One strap on each side ties the top of an exoskeleton's strut to the middle of the harness's back panel, and must give as the wearer turns. From the middle of the back, the panel is flat and a cover band hides the first 106 mm of strap; the strut's axis is 232.5 mm to the side and 106 mm forward, and its clip, 25 mm high, has a 1 mm slit that runs from 25 mm out to the 32 mm tube and points 10 degrees rearward of straight inward. Two M2.5 screws cross the slit 21.5 mm from the strut's axis, 13 mm apart in height. A level, loaded arm pulls the strap with up to about 34 N, outdoors and in sweat; 400 are needed a year.

The strap has to steady the strut without fixing it, so I use elastic webbing, 1 mm thick to enter the slit and 25 mm wide to match the clip. It is hot-cut so that its ends don't fray.

Laid along the back, then at about 48 degrees forward to the strut and into the slit, it needs 260 mm. It starts at the middle of the back, so the whole length under the band can be stitched.

The other end stops 0.5 mm short of the tube, so it doesn't hold the clip off. Two 3 mm holes, 13 mm apart and 5 mm from that end, let the clip's screws through. The screws then hold the strap even if the pinch slips, with 17 N on each.

The part in build123d (millimetres):

```python
"""Cross strap. The origin is on its rear face at the middle of the back; y runs out to the side, z forward, and x is height."""

from collections import namedtuple
from math import atan2, cos, degrees, hypot, radians, sin, tan
from build123d import *

STRUT_X = 232.5
OUTER_D = 32
CLIP_TURN = 10
CLIP_LUG = (25, 9)
CLIP_SCREW_X = 21.5
CLIP_SCREW_PITCH = 13
WEBBING = 25
WEBBING_T = 1
PANEL_FACE = -105.5
CROSS_BAND = (212, 28)
Bend = namedtuple("Bend", "y angle radius skew", defaults=[0])
Cloth = namedtuple("Cloth", "blank t bends base", defaults=[(), 0])


def k_factor(radius, t):
    return 0.38 if radius <= t else 0.43 if radius <= 3 * t else 0.5


def allowance(angle, radius, t):
    return radians(abs(angle)) * (radius + k_factor(radius, t) * t)


def laid_out(t, *steps, start=0):
    """The bends, and the end of the blank, for a run of flat lengths and (angle, radius) pairs."""
    y, bends = start, []
    for step in steps:
        length = allowance(*step, t) if isinstance(step, tuple) else step
        if isinstance(step, tuple):
            bends.append(Bend(y + length / 2, *step))
        y += length
    return bends, y


def bend_line(bend, t, share):
    """The line across the flat blank, a share of the way through a bend."""
    return Location((0, bend.y, 0), (0, 0, bend.skew)) * Pos(0, (share - 0.5) * allowance(bend.angle, bend.radius, t))


def curled(bend, t, share):
    """How the blank at that line moves as the bend is made."""
    pivot = t + bend.radius if bend.angle > 0 else -bend.radius
    return bend_line(bend, t, 0) * Pos(0, 0, pivot) * Rot(bend.angle * share, 0, 0) * Pos(0, 0, -pivot) * bend_line(bend, t, share).inverse()


def flat_places(cloth):
    """The place of each flat between the bends, with the base flat lying still."""
    places = [Location()]
    for bend in cloth.bends:
        places.append(places[-1] * curled(bend, cloth.t, 1))
    back = places[sum(bend.y < cloth.base for bend in cloth.bends)].inverse()
    return [back * place for place in places]


def bend_solids(cloth, bend):
    """The cloth within one bend: revolved where its width is even, lofted where it changes."""
    shares, face, rows = [k / 8 for k in range(9)], cloth.blank.face(), []
    for share in shares:
        line = bend_line(bend, cloth.t, share)
        cuts = sorted(face.intersect(line * Edge.make_line((-999, 0), (999, 0))).edges(), key=lambda edge: edge.center().X)
        rows.append([sorted((line.inverse() * cut @ k).X for k in (0, 1)) for cut in cuts])
    for spans in zip(*rows):
        sections = [curled(bend, cloth.t, share) * bend_line(bend, cloth.t, share) * Wire.make_polygon([(a, 0, 0), (b, 0, 0), (b, 0, cloth.t), (a, 0, cloth.t)]) for share, (a, b) in zip(shares, spans)]
        if all(abs(a - spans[0][0]) + abs(b - spans[0][1]) < 1e-4 for a, b in spans):
            axis = Axis((0, 0, cloth.t + bend.radius if bend.angle > 0 else -bend.radius), (1 if bend.angle > 0 else -1, 0, 0))
            yield Solid.revolve(Face(sections[0]), abs(bend.angle), axis.located(bend_line(bend, cloth.t, 0)))
        else:
            yield Solid.make_loft(sections)


CLIP_SCREWS = [(CLIP_SCREW_X, way * CLIP_SCREW_PITCH / 2) for way in (-1, 1)]


def cross_strap_cloth():
    """Elastic, from the middle of the back to the slit of a strut's clip."""
    turn, grip, radius, start = radians(CLIP_TURN), CLIP_LUG[0] - OUTER_D / 2 - 0.5, 10, CROSS_BAND[0] / 2 + 6
    knee = CLIP_LUG[0] + 4
    dx, dy = STRUT_X - knee * cos(turn) - start, -knee * sin(turn) - PANEL_FACE + WEBBING_T / 2
    slant = degrees(atan2(dy, dx))
    first, second = ((radius + WEBBING_T / 2) * tan(radians(angle / 2)) for angle in (slant, slant - CLIP_TURN))
    bends, end = laid_out(WEBBING_T, start - first, (slant, radius), hypot(dx, dy) - first - second, (CLIP_TURN - slant, radius), 4 - second + grip)
    with BuildSketch() as blank:
        Rectangle(WEBBING, end, align=(Align.CENTER, Align.MIN))
        with Locations(*[(z, end - grip + CLIP_LUG[0] - x) for x, z in CLIP_SCREWS]):
            Circle(1.5, mode=Mode.SUBTRACT)
    return Cloth(blank.sketch, WEBBING_T, bends, 1)


cloth = cross_strap_cloth()

places, rest, solids = flat_places(cloth), cloth.blank.faces(), []
for bend, place in zip(cloth.bends, places):
    before, after = (Plane(bend_line(bend, cloth.t, share) * Rot(-90, 0, 0)) for share in (0, 1))
    solids += [place * Solid.extrude(face, (0, 0, cloth.t)) for face in split(rest, before, Keep.BOTTOM).faces()]
    solids += [place * solid for solid in bend_solids(cloth, bend)]
    rest = split(rest, after, Keep.TOP).faces()
solids += [places[-1] * Solid.extrude(face, (0, 0, cloth.t)) for face in rest]
with BuildPart() as piece:
    add(solids[0].fuse(*solids[1:], tol=1e-4) if cloth.bends else solids[0])

result = piece.part
```
